The relief valve of a sealed oil transformer needs its moving member: it holds the seal on the seat, and lifts when pressure passes 28 to 32 kPa.

Heights count from the seat, a lip between 28 and 30 mm across. On it lies a nitrile ring, 35 mm outside, 16 inside and 3 thick, which your part must carry and centre. A spring, 20 mm outside, presses from above with 20 N when it is 19 mm long; its upper end is fixed at 26 mm. An 8 mm blind guide hole, in a cap of bare aluminium, runs on the same axis from 26 to 38 mm. The valve must lift 6 mm, stop against the end of that hole, and come back square. The housing round it is 52.6 mm across.

The valve may sit still for years in damp outside air, from -25 to +40 °C, and then has to move at once. Quantity: 300 a year.

After years at rest the stem must not have rusted into its guide, so I turn the disc and its stem in one piece from brass. That alone does not keep it free: against brass in damp air the bare aluminium of the guide corrodes, and its oxide can fill the 0.1 mm round the stem and hold the valve shut. So I ask the cap's designer to bore the guide hole out to 12 mm over its whole depth and to press in an acetal bush, 12 mm long and reamed to 8 mm once it is in, as pressing closes its bore. It parts the two metals all round the stem, and the spring still bears on the aluminium outside it. The brass stem depends on that bush: the valve must not be built without it.

The plate is 36 mm across, so it backs the whole 35 mm seal, and 8 mm all round stays open to the housing. At 4 mm thick, on 3 mm of rubber, its top lies 7 mm above the seat. That gives the spring its 19 mm and so its 20 N. Over the lip's two diameters this means 20 / 707 = 28 kPa to 20 / 616 = 32 kPa.

A 16 mm boss under the plate, as deep as the seal is thick, centres the ring, which is glued on.

The stem is 7.8 mm across, with 0.2 mm of play in the guide. It ends 32 mm above the seat: 6 mm of it stands in the guide when shut, and 6 mm remain before it meets the end. No separate stop is needed.

The seal's face is turned with the stem held in a collet, so that it meets the lip squarely.

The part in OpenSCAD (millimetres):

```openscad
// Relief disc. z counts from the top of the transformer's cover, so the seat lies at z = 327.

$fn = 96;

SEAT_Z = 327;
FACE_T = 3;
FACE_HOLE = 16;
DISC_R = 18;
DISC_T = 4;
RELIEF_LIFT = 6;
STEM_GUIDE_D = 8;  // The bore of the acetal bush in the cap
LIFT_STOP_Z = 365;
DISC_TOP = SEAT_Z + FACE_T + DISC_T;

EDGE = 0.5;  // The size of a chamfer

under = SEAT_Z + FACE_T;
stem = STEM_GUIDE_D / 2 - 0.1;
top = LIFT_STOP_Z - RELIEF_LIFT;

// The (r, z) outline of a round piece.
module half_section() {
    polygon([
        [0, SEAT_Z],
        [FACE_HOLE / 2 - EDGE, SEAT_Z],
        [FACE_HOLE / 2, SEAT_Z + EDGE],
        [FACE_HOLE / 2, under],
        [DISC_R, under],
        [DISC_R, DISC_TOP - EDGE],
        [DISC_R - EDGE, DISC_TOP],
        [stem, DISC_TOP],
        [stem, top - EDGE],
        [stem - EDGE, top],
        [0, top]
    ]);
}

rotate_extrude() half_section();
```
